- Sets the preload of a robot arm's tapered roller bearings. It lies between a casting and the flange of a bolted-in stub shaft.
- The flange is 124 mm across, the shank 80 mm. Six M8 screws sit on a 102 mm circle.
- The gap is measured at assembly and differs from joint to joint. Finished thickness falls between 0.6 and 2.2 mm.
- Preload: 6 to 9 kN. In the stiffest joint, 0.1 mm of nip makes 6 kN.
- Fitted once, with grease about; reused after a bearing change if the gap allows.
- 2,000 a year.

Since 0.1 mm can mean 6 kN, every hundredth counts for about 0.6 kN. A stack of ready-made foils would be too coarse, and would settle. So each joint gets one solid ring, cut from 2.5 mm sheet and ground on both faces to the measured gap less the nip. It is shown 1.6 mm thick.

The ring covers the whole 124 mm flange, so the screws clamp flat metal. Its 81 mm hole clears the shank by 0.5 mm all round, because the shank does the centring. Six 9 mm holes pass the M8 screws.

I choose stainless steel 430 because it is magnetic. It holds on the grinder's magnetic table without clamps, which matters on a ring that may end up 0.6 mm thick, and it does not rust between the faces.

The part in CadQuery (millimetres):

```python
"""Shim."""

import cadquery as cq

CLEAR = {3: 3.2, 4: 4.5, 5: 5.5, 6: 6.6, 8: 9, 10: 11, 12: 13.5, 16: 17.5, 20: 22, 24: 25}

STUB_D = 80
STUB_FLANGE_R = 62
STUB_BOLTS = (51, 6)
SHIM = 1.6

bolt_r, bolt_count = STUB_BOLTS

result = (
    cq.Workplane("XY")
    .circle(STUB_FLANGE_R)
    .circle((STUB_D + 1) / 2)
    .extrude(SHIM)
    .faces(">Z")
    .workplane(origin=(0, 0, SHIM))
    .polarArray(bolt_r, 0, 360, bolt_count)
    .hole(CLEAR[8])
)
```
